A micro servo needs the compound gear that drives its output wheel. Heights are from the gear's lower face.

- It runs on a fixed 1 mm hardened pin and stands on a smooth boss of 1.6 mm diameter. The pin's upper seat faces it at 7.05.
- Its driver has 9 teeth, module 0.3, 22.5°, on an axis 5.8 mm away, with teeth up to 2.3. Ratio about 3.2:1.
- The output wheel has 22 teeth, module 0.39, 22.5°, on the same axis, from 2.4 to 6.65. Ratio about 3.1:1.
- Under stall load the output wheel leans by an estimated 3°, pressing hardest at its upper edge.
- Free radius round the pin: 4.8 mm up to 2.4, and 2.0 mm above 3.5.
- Torque 64 mN·m at stall, a third of that in work; about 320 rpm, greased.

Production is a million a year.

Seven teeth on a small pinion take 64 / 1.365 = 47 N at stall, friction included, and the wheel they drive does not stay upright. Strength and tooth shape follow from that.

The gear is one moulding in PA6-GF30. The pinion, module 0.39 and 3.74 mm across, is crowned over its top 3.3 mm: each flank falls away as a parabola by 0.18 mm and the tip by 0.26 mm. At the output wheel's upper edge the relief is about 0.16 mm, which matches 3.15 × tan 3°. The load then stays near mid-face, and the narrowed end also leads the wheel into mesh.

The 29-tooth wheel is 2.1 mm thick and cored from above to a 1.05 mm web, so that it cools evenly. Total height is 6.9 mm, which leaves 0.15 mm of end float.

With a 1.05 mm bore the pinion's rim is only 0.54 mm thick. It needs a stall and life test.

CAD program (CadQuery, mm):

```python
"""Third gear."""

from math import acos, cos, degrees, pi, radians, sin, tan
import cadquery as cq

INSIDE_R = 0.25
GEAR_DECK = 15.3
THIRD_WHEEL = (29, 0.3, 22.5, -0.25, 9.22, 7.94)
THIRD_PINION = (7, 0.39, 22.5, 0.45, 3.74, 2.14)
THINNING = 0.05  # in modules
CROWN_L, CROWN_FLANK, CROWN_TIP = 3.3, 0.18, 0.26
RUNNING = 0.05
WHEEL_GAP = 0.3
MOUTH = 0.1
FIRST_FACE, SECOND_FACE, THIRD_FACE, OUTPUT_FACE, THRUST_BOSS_H = 0.7, 1.4, 2.1, 4.25, 0.1
OVERHANG = 0.15  # of this gear's pinion teeth over the output wheel
FIRST_Z = GEAR_DECK + 0.2
SECOND_Z = FIRST_Z + FIRST_FACE + WHEEL_GAP
THIRD_Z = SECOND_Z + SECOND_FACE + WHEEL_GAP
OUTPUT_Z = THIRD_Z + THIRD_FACE + WHEEL_GAP
THIRD_TOP = OUTPUT_Z + OUTPUT_FACE + OVERHANG + THRUST_BOSS_H
GATE_WELL_D, GATE_WELL_DEPTH, GATES = 0.8, 0.1, 3
THIRD_GATE_R = 1.35
PIN_D = 1.0
RIM = 1.5


def polar(r, angle):
    return r * cos(radians(angle)), r * sin(radians(angle))


def tip_radius(toothing):
    return toothing[4] / 2


def root_radius(toothing):
    return toothing[5] / 2


def gear_plan(toothing, z=0):
    """Involute spur teeth with fully rounded roots, the first on +X; under the base circle the flanks are radial."""
    teeth, module, pressure_angle, shift, _, _ = toothing
    pressure, pitch = radians(pressure_angle), 360 / teeth
    base, root, tip = module * teeth / 2 * cos(pressure), root_radius(toothing), tip_radius(toothing)

    def roll(r):
        return acos(min(1, base / r))

    def half(r):
        return degrees((pi / 2 + 2 * shift * tan(pressure) - THINNING) / teeth + tan(pressure) - pressure - tan(roll(r)) + roll(r))

    # At the heel the root's arc runs into the flank without a corner.
    heel = root
    for _ in range(12):
        gap = radians(pitch / 2 - half(heel))
        heel = (root + heel * sin(gap) * tan((pi / 2 - gap - roll(heel)) / 2)) / cos(gap)
    foot = base if base > heel + 0.1 * module else heel
    # A pinion's flank curves too unevenly for one arc.
    flank = [[foot + part * (tip - foot) for part in arc] for arc in (((0, 0.1, 0.3), (0.3, 0.6, 1)) if teeth < 12 else ((0, 0.4, 1),))]

    plan = cq.Workplane("XY", origin=(0, 0, z)).moveTo(*polar(heel, -half(heel)))
    for middle in (k * pitch for k in range(teeth)):
        if foot > heel:
            plan = plan.lineTo(*polar(foot, middle - half(foot)))
        for _, via, end in flank:
            plan = plan.threePointArc(polar(via, middle - half(via)), polar(end, middle - half(end)))
        plan = plan.threePointArc(polar(tip, middle), polar(tip, middle + half(tip)))
        for end, via, _ in reversed(flank):
            plan = plan.threePointArc(polar(via, middle + half(via)), polar(end, middle + half(end)))
        if foot > heel:
            plan = plan.lineTo(*polar(heel, middle + half(heel)))
        plan = plan.threePointArc(polar(root, middle + pitch / 2), polar(heel, middle + pitch - half(heel)))
    return plan.close()


def mouth(d, size):
    """The cone that chamfers the lower mouth of a hole."""
    return cq.Workplane(obj=cq.Solid.makeCone(d / 2 + size, d / 2 - 0.1, size + 0.1))


def coring(inner, outer, start, end):
    """A ring groove from height start down to its rounded floor at height end."""
    return (
        cq.Workplane("XY", origin=(0, 0, end))
        .circle(outer)
        .circle(inner)
        .extrude(start - end)
        .faces("<Z")
        .edges()
        .fillet(INSIDE_R)
    )


def gate_places(radius, count=GATES):
    """The first gate lies on -Y."""
    return [polar(radius, 360 * k / count - 90) for k in range(count)]


def gate_wells(radius, count=GATES):
    well = cq.Solid.makeCone(GATE_WELL_D / 2, GATE_WELL_D / 2 - GATE_WELL_DEPTH, GATE_WELL_DEPTH)
    return cq.Workplane("XY").pushPoints(gate_places(radius, count)).eachpoint(lambda loc: well.moved(loc))


def crowned_teeth(toothing, height):
    """The teeth grow thinner and lower toward their upper ends, which also leads the wheel into mesh."""
    teeth, module, pressure_angle, shift, tip, root = toothing
    eased = CROWN_FLANK / module / sin(radians(pressure_angle))
    sections = [
        gear_plan(
            (teeth, module, pressure_angle, shift - eased * part ** 2, tip - 2 * CROWN_TIP * part ** 2, root),
            height - CROWN_L * (1 - part),
        ).val()
        for part in (0, 0.5, 1)
    ]
    crown = cq.Workplane(obj=cq.Solid.makeLoft(sections))
    return gear_plan(toothing).extrude(height - CROWN_L).union(crown)


wheel = THIRD_WHEEL
pinion = THIRD_PINION
face = THIRD_FACE
height = THIRD_TOP - THIRD_Z

bore = PIN_D + RUNNING
result = (
    crowned_teeth(pinion, height - THRUST_BOSS_H)
    .union(cq.Workplane("XY").circle(root_radius(pinion) - 0.03).extrude(height))
    .union(gear_plan(wheel).extrude(face))
    .cut(coring(tip_radius(pinion) + 0.15, tip_radius(wheel) - RIM, face, face / 2))
    .cut(cq.Workplane("XY").circle(bore / 2).extrude(height))
    .cut(mouth(bore, MOUTH))
    .cut(gate_wells(THIRD_GATE_R))
)
```
